The removable back shell of a robot's torso needs one firm point at shoulder height. Behind it lies the shoulder bar, a 30 mm square tube of S235 steel with a 2 mm wall. From the bar's rear face to the inside of the shell is about 91 mm, straight back on the centreline. The shell is 3 mm thick, nearly upright there, and is held by an M4 screw from outside that fitters will undo now and then. A guest may push on the shell with 60 N, in any direction. It is used indoors, and 200 are needed a year.

This is a spacer with a thread at one end, so plain round bar does the job: 12 mm S235, sawn to length, welded to the bar and coated with the frame.

The hardest case is the 60 N push across the post. At the weld it gives 60 × 91 = 5,460 N mm on a modulus of 170 mm³, or 32 MPa. The shoulder bar's 2 mm wall is worked harder. Taken as a round plate 26 mm across, clamped at its rim, with the post as a stiff boss in its middle, it bends at about 140 MPa, against a yield of 235 MPa. Under an 8 mm post that would be 270 MPa, so the post stays at 12 mm. That also leaves 4 mm of steel round the M4 thread and gives the shell a broad face to rest on.

The thread is 12 mm deep. The length follows from the shell's inside, less 0.15 mm, so that the screw pulls the shell onto the post without denting it.

The model, in CadQuery:

```python
"""Back post, stood on end: z = 0 is its welded end, on the bar's rear face, and z points straight back."""

import cadquery as cq

TORSO_POST_D = 12
TORSO_POST_TAP = 12
BACK_POST_L = 90.6
length = BACK_POST_L
thread = 4

post = (
    cq.Workplane("XY")
    .circle(TORSO_POST_D / 2)
    .extrude(length)
    .faces(">Z")
    .workplane()
    .hole(thread, TORSO_POST_TAP)
)

result = post
```
